A delivery robot's battery has to stay put in van transport, with knocks of 5 g, and still lift straight out for a change. Please design the seat under it.

The pack weighs 2.4 kg and measures 210 × 80 × 95 mm, long side along x. It rests on two foam strips, 5.6 mm thick when squeezed. Two straps hold it down; their feet land on top of your part.

Datum: the chassis surface under the pack's centre.
- M4 threads for the straps at (±45, ±52), and two free ones at (0, ±52).
- Nuts and screw ends stand 5 mm proud of the chassis at (±96, −30) and (±96, −8), under the pack.
- M4 screw ends stand 2 mm proud of the chassis at (±60, −53).
- Relays begin at y = 62; walls stand at x = ±118.

The bay is dry. 300 a year.

The pack needs an even floor above the screw ends, and something to stop it sliding endwise. One folded sheet does both: a low top hat whose crown runs on to the pack's ends and turns up there. It is laser cut from 1.5 mm DC01 and folded with a narrow die that clears the low step.

The crown's top is 12 mm above the chassis and its underside 10.5, so the 5 mm screw ends clear it by 5.5. The feet reach y ±59, short of the relays, and lie under the straps' feet, so the same screws hold both. Two more at x = 0 keep the cradle in place while the straps are off. The feet end at x ±56, 2 mm short of the screw ends at x = ±60.

The end walls are 211 mm apart inside, 0.5 mm of play at each end, and stand 26.5 mm above the floor. A 5 g knock is 2.4 × 5 × 9.81 = 118 N. At the top edge of a 73 mm wide wall that gives 114 MPa, without help from the straps.

CAD program (build123d, mm):

```python
"""Battery cradle. A low top hat whose crown runs on to both ends of the pack, and is folded up there."""

from build123d import *

SIDES = (1, -1)
CLEAR = {3: 3.4, 4: 4.5, 5: 5.5, 6: 6.6, 12: 12.5}
BATTERY = (210, 80, 95)
BATTERY_Y = -41
CRADLE_T, CRADLE_RISE, CRADLE_H, CRADLE_FEET = 1.5, 12, 28, 56  # its floor bridges the nuts and screw ends on the chassis, under the whole pack
STRAP_XS = (45, -45)
STRAP_FOOT = 59
STRAP_SCREW_Y = 52


def beside(points, distance):
    """The parallel of a polyline, on its left."""
    ways = [(Vector(b) - Vector(a)).normalized() for a, b in zip(points, points[1:])]
    left = [Vector(-w.Y, w.X) for w in ways]
    mitres = [left[0], *((a + b) / (1 + a.dot(b)) for a, b in zip(left, left[1:])), left[-1]]
    return [(p[0] + distance * m.X, p[1] + distance * m.Y) for p, m in zip(points, mitres)]


def rounded(points, radii=0):
    """A polygon with one corner radius, or one for each corner."""
    radii = radii if isinstance(radii, list) else [radii] * len(points)
    if sum(a[0] * b[1] - a[1] * b[0] for a, b in zip(points, points[1:] + points[:1])) < 0:
        points, radii = points[::-1], radii[::-1]
    with BuildSketch() as outline:
        Polygon(*points, align=None)
        for point, radius in zip(points, radii):
            if radius:
                fillet(outline.vertices().sort_by_distance(point)[0], radius)
    return outline.sketch


def bent(points, thickness, radii):
    """The section of a bent sheet that lies on the left of the points, with its inside radii."""
    radii = radii if isinstance(radii, list) else [radii] * (len(points) - 2)
    lefts = [(Vector(b) - Vector(a)).cross(Vector(c) - Vector(b)).Z > 0 for a, b, c in zip(points, points[1:], points[2:])]
    near = [0, *(r + thickness * left for r, left in zip(radii, lefts)), 0]
    far = [0, *(r + thickness * (not left) for r, left in zip(radii, lefts)), 0]
    return rounded(points + beside(points, thickness)[::-1], near + far[::-1])


def hat(half, foot, low, high, thickness, radius):
    """A top-hat section: feet on low, the crown's outside at high and half wide."""
    return bent([(-foot, low), (thickness - half, low), (thickness - half, high - thickness), (half - thickness, high - thickness), (half - thickness, low), (foot, low)], thickness, radius)


STRAP_SCREWS = [(x, BATTERY_Y + e * STRAP_SCREW_Y) for x in STRAP_XS for e in SIDES]
CRADLE_SCREWS = [(0, BATTERY_Y + e * STRAP_SCREW_Y) for e in SIDES]

half, floor = BATTERY[0] / 2 + CRADLE_T + 0.5, CRADLE_RISE - CRADLE_T
with BuildPart() as cradle:
    extrude(Plane.YZ * hat(BATTERY[1] / 2, STRAP_FOOT, 0, CRADLE_RISE, CRADLE_T, CRADLE_T), CRADLE_FEET, both=True)
    ends = [(-half, floor + CRADLE_H), (-half, floor), (half, floor), (half, floor + CRADLE_H)]
    extrude(Plane.XZ * bent(ends, CRADLE_T, CRADLE_T), BATTERY[1] / 2 - 2 * CRADLE_T - 0.5, both=True)
    with Locations(*[(x, y - BATTERY_Y) for x, y in STRAP_SCREWS + CRADLE_SCREWS]):
        Hole(CLEAR[4] / 2 + 0.25)

result = cradle.part
```
